At each rear corner of a driverless vehicle a safety scanner hangs under a small 5 mm top plate, and this part closes the housing toward the vehicle and holds that plate up. Take the frame's rear face as x 0, with y from the centre line and z from the floor: the frame offers steel to weld to from y 405 to 650, between z 165 and 245, and outward of y 575 down to z 95; the top plate's underside is at z 240. The scanner weighs 0.67 kg, is 98 mm across, and has its axis at x 68, y 590. It scans between z 162 and 188 and must see to the rear and past square to the outer side. Nothing may hang below z 100. Indoors; 80 a year.

The scanner is light, so this is a matter of view and protection. I bend one strip of 5 mm S235 into an L, 90 mm high from z 150 to 240. The long leg lies on the frame from y 405 to 645; inward of y 575 its lowest 15 mm stand free below the frame's steel. The short one turns back 40 mm along the outer side and props the top plate at its outer edge.

The short leg must not blind the scanner. It ends 28 mm ahead of the scanner's axis, with its outer face 55 mm to the side, so the beam sees 27 degrees forward of square. The scanner's body keeps about 8 mm from the leg.

The outer corner is rounded to 10 mm, a normal bend for this sheet. The blank is laser-cut, bent once and tumbled, as hands reach it, then welded and powder coated.

The model, in FreeCAD:

```python
"""Tail wall. x and y are as in the brief; z 0 is the strip's mid-height, 195 above the floor."""

import math
import FreeCAD as App
import Part
from FreeCAD import Vector

RIG_Y = 650
RIG_TOP = 245
TAIL_Y = 405
TAIL_T = 5
TAIL_Z = 150

height = RIG_TOP - TAIL_T - TAIL_Z
z = -height / 2
y = RIG_Y - 5
outer = 2 * TAIL_T
inner = outer - TAIL_T
bend = Vector(outer, y - outer, z)
diagonal = Vector(-math.sqrt(0.5), math.sqrt(0.5), 0)

p1 = Vector(40, y, z)
p2 = Vector(outer, y, z)
p3 = Vector(0, y - outer, z)
p4 = Vector(0, TAIL_Y, z)
p5 = Vector(TAIL_T, TAIL_Y, z)
p6 = Vector(TAIL_T, y - outer, z)
p7 = Vector(outer, y - TAIL_T, z)
p8 = Vector(40, y - TAIL_T, z)

section = Part.Wire([
    Part.LineSegment(p1, p2).toShape(),
    Part.Arc(p2, bend + diagonal * outer, p3).toShape(),
    Part.LineSegment(p3, p4).toShape(),
    Part.LineSegment(p4, p5).toShape(),
    Part.LineSegment(p5, p6).toShape(),
    Part.Arc(p6, bend + diagonal * inner, p7).toShape(),
    Part.LineSegment(p7, p8).toShape(),
    Part.LineSegment(p8, p1).toShape(),
])

result = Part.Face(section).extrude(Vector(0, 0, height))
Part.show(result)
```
